A gimbal motor's turning end cap drives a camera clamp through this part, which runs in two ball bearings. Heights in mm are from the cap's outer face.

- Cap hub: aluminium, bore 3.00 H7, from 0 to 4.9, to be gripped without screws; 0.048 N m.
- Rear bearing: bore 3.00, inner ring 4.3 across, from 5.7 to 8.7. It needs a shoulder below it that touches only the inner ring.
- Front bearing: bore 3.00, from 16.5 to 20.5, then a 0.3 washer and a circlip DIN 471 3 × 0.4.
- Both bearings must slide on. A spring loads them with up to 10 N, and the camera and rotor add 5 N.
- Clamp: plain 3 mm diameter, reaching to at least 34.5.
- Knock: 50 N sideways at the tip.
- Bare metal, handled. Yearly need: 20,000.

Bearings that slide on, a clamp and bare hands call for a hard surface that resists rust, so the shaft is 420 stainless, hardened and ground.

Only the shoulder is much thicker than 3 mm. Turned from 5 mm bar, the rest would lose 64% of its section as chips; at 20,000 a year, upsetting the flange from wire is cheaper.

- The flange is 4.8 mm across and fills the 0.8 mm between hub and bearing. A 0.3 mm chamfer cuts its bearing face to 4.2 mm, inside the 4.3 mm inner ring.
- The seat is 3.02 mm, a press fit with a 15° lead-in. The journal is 2.99 mm, so both bearings slide on.
- Reliefs 2.8 mm across on both sides of the flange let the grinding wheel run out.
- The circlip groove runs from 20.7 to 21.2 mm. The knock bends its lower end with 50 × 15.8 = 790 N mm, or 367 MPa nominal; hardened 420 yields above 1,000 MPa.
- The tip is at 36.5 mm.

The model, in FreeCAD:

```python
"""Shaft. Press seat for the hub, flange, and ground journal with the circlip's groove."""

import math
import FreeCAD as App
import Part
from FreeCAD import Vector

CAP_H = 2.5
RING_H = 11.0
RUNNING_GAP = 0.5
BASE_H = 6.5
SHAFT_D, SHAFT_OUT = 3.0, 16.0
EDGE = 0.3
FACE_Z = CAP_H + RING_H + RUNNING_GAP + BASE_H  # the mounting face
SHAFT_L = FACE_Z + SHAFT_OUT
JOURNAL_D = SHAFT_D - 0.01  # ground, to slide through both bearings
CORE_Z = 5.7
WASHER_T = 0.3
CLIP_T = 0.4
GROOVE_D, GROOVE_W = 2.8, 0.5
GROOVE_TOP = FACE_Z + WASHER_T + CLIP_T
FLANGE_D, FLANGE_T = 4.8, 0.8  # on the shaft: the hub is pressed up to one face, and the rear inner ring bears on the other
HUB_H = CORE_Z - FLANGE_T
HUB_BORE = SHAFT_D  # reamed H7
SEAT_D = HUB_BORE + 0.02  # ground; pressed into the hub, it holds 0.4 N m at its loosest and hot
LEAD_IN_L, LEAD_IN_ANGLE = 0.5, 15.0


def turned(*outline):
    """Round piece about z, from the (diameter, height) corners of its half section."""
    points = [Vector(d / 2, 0, z) for d, z in outline]
    section = Part.Face(Part.makePolygon(points + points[:1]))
    return section.revolve(Vector(0, 0, 0), Vector(0, 0, 1), 360)


# A grinding relief on each side of the flange, and the circlip's groove
result = turned(
    (0, 0),
    (SEAT_D - 2 * LEAD_IN_L * math.tan(math.radians(LEAD_IN_ANGLE)), 0),
    (SEAT_D, LEAD_IN_L),
    (SEAT_D, HUB_H - GROOVE_W),
    (GROOVE_D, HUB_H - GROOVE_W),
    (GROOVE_D, HUB_H),
    (FLANGE_D, HUB_H),
    (FLANGE_D, CORE_Z - EDGE),
    (FLANGE_D - 2 * EDGE, CORE_Z),
    (GROOVE_D, CORE_Z),
    (GROOVE_D, CORE_Z + GROOVE_W),
    (JOURNAL_D, CORE_Z + GROOVE_W),
    (JOURNAL_D, GROOVE_TOP - GROOVE_W),
    (GROOVE_D, GROOVE_TOP - GROOVE_W),
    (GROOVE_D, GROOVE_TOP),
    (JOURNAL_D, GROOVE_TOP),
    (JOURNAL_D, SHAFT_L - EDGE),
    (JOURNAL_D - 2 * EDGE, SHAFT_L),
    (0, SHAFT_L),
)
Part.show(result)
```
